Inside a small survey boat, sheet-metal trays carry the battery and the electronics. Each tray needs four firm points to screw to, 14 mm above a flat HDPE floor. The floor is 4.5 mm thick, has water under it and mustn't be pierced. An M4 screw comes from above and reaches up to 8 mm below the tray. Measured from the screw's axis, the upright wall of a tray stands 12.5 mm away. In a 5 g shock the tipping battery pulls one point upward with 150 N and pushes its top sideways with 55 N. Bilge water may stand round it. A boat has eight such points, so 1,200 are needed a year.

The floor can't take a screw, so the boss has to be welded, and only HDPE welds to HDPE. A plain round shape can be spin welded in seconds, and it turns straight from rod. The weld melts away some 0.5 to 1 mm of the foot, though, so a boss turned to 14 mm would end up that much too low. It is turned 15 mm long, with the extra at the foot, and the weld is stopped when the top stands 14 mm above the floor.

The diameter is 22 mm, which leaves 1.5 mm to the tray's wall. The weld then has 380 mm² of area and a section modulus of 1,045 mm³. A pull of 150 N gives 0.4 MPa, and 55 N at 14 mm height adds 0.7 MPa, low enough for a plastic weld.

A thread cut in HDPE would wear out with service, so a hole 10 mm deep takes an 8 mm brass M4 insert. The hole is 5.6 mm wide, as such inserts usually want; 5 mm would be about 0.6 mm too tight. If the insert's maker gives another size, the hole is drilled to that. Below the drill's point 2.3 mm of plastic remains after welding, and the hull's floor lies whole beneath that. A 1 mm chamfer breaks the top edge.

The part in build123d (millimetres):

```python
"""Tray boss."""

import math
from build123d import *

BOSS_D = 22
BOSS_H = 14  # above the hull's floor, which is z = 0, once welded
BOSS_MELT = 1  # extra at the foot, which the spin weld melts away
BOSS_HOLE = (5.6, 10)  # for the brass M4 insert: diameter, depth


def turned(points):
    """A body of revolution about z through (radius, z) points."""
    with BuildPart() as body:
        with BuildSketch(Plane.XZ):
            Polygon(*points, align=None)
        revolve(axis=Axis.Z)
    return body.part


def drill_point(d):
    return d / 2 / math.tan(math.radians(59))


r, (d, depth) = BOSS_D / 2, BOSS_HOLE

result = turned([(0, -BOSS_MELT), (r, -BOSS_MELT), (r, BOSS_H - 1), (r - 1, BOSS_H), (d / 2, BOSS_H), (d / 2, BOSS_H - depth), (0, BOSS_H - depth - drill_point(d))])
```
